Each station of a double-end tenoning machine is wound along its bed to suit the length of the work, then locked by hand. This part takes up the sideways play between saddle and way, and passes on the locking force.

- It lies in a gap 6.55 mm wide, between the side of a 16 mm steel way and a lip of the saddle. The gap is 16.05 mm high, from the saddle down to a keeper plate bolted under the lip, and 650 mm long.
- Four M8 adjusting screws come through the lip, 75 and 225 mm to either side of the saddle's middle and 8 mm below the way's top.
- The stud of a clamping lever, with a 6.8 mm tip, comes through at the same height, 190 mm to one side. 100 N on the 78 mm lever gives about 5 kN.
- The part must travel with the saddle, up to 850 mm.
- The two saddles are mirrored; one part should fit both.
- Oil and wood dust are present. 120 are needed a year.

A flat strip fills this gap: 636 x 15 x 6 mm, sawn from bright bar and ground on both faces so that it bears evenly on the way. At 15 mm high it has about 0.5 mm free above and below, so it can't jam between saddle and keeper. The 6 mm thickness leaves 0.55 mm for adjustment.

Five flat-bottomed seats, 8.5 mm wide and 2 mm deep, take the tips of the screws and the lever's stud. They make the strip travel with the saddle, and still leave 4 mm of steel under each tip. They lie on the strip's centre line, so turning it end for end suits the mirrored saddle.

The lever's 5 kN on a 6.8 mm tip, 36 mm², presses with about 140 MPa. C45 takes that without being dented. The strip is oiled, not painted, because its face slides.

The model, in OpenSCAD:

```openscad
// Saddle gib, lying on the face that slides on the way.
// x = 0 is the saddle's middle; y = 0 is 8 mm below the way's top.

$fn = 96;

WAY_T = 16;
SADDLE_X = [-130, 520];  // the saddle's ends, from another zero; only the length between them is used
SADDLE_L = SADDLE_X[1] - SADDLE_X[0];
SADDLE_GIB_W = WAY_T - 1;
SADDLE_GIB_T = 6;
SADDLE_GIB_DIMPLE = 2;
SADDLE_GIB_SCREWS = [-225, -75, 75, 225];
SADDLE_LOCK = -190;
STRIP_L = SADDLE_L - 14;  // 7 short of the saddle at each end
GIB_SEAT_D = 8.5;
eps = 0.01;

SADDLE_GIB_SEATS = concat(SADDLE_GIB_SCREWS, [SADDLE_LOCK]);

module screw_seats() {
    for (x = SADDLE_GIB_SEATS)
        translate([x, 0, SADDLE_GIB_T - SADDLE_GIB_DIMPLE])
            cylinder(d = GIB_SEAT_D, h = SADDLE_GIB_DIMPLE + eps);
}

module saddle_gib() {
    difference() {
        translate([-STRIP_L / 2, -SADDLE_GIB_W / 2, 0])
            cube([STRIP_L, SADDLE_GIB_W, SADDLE_GIB_T]);
        screw_seats();
    }
}

saddle_gib();
```
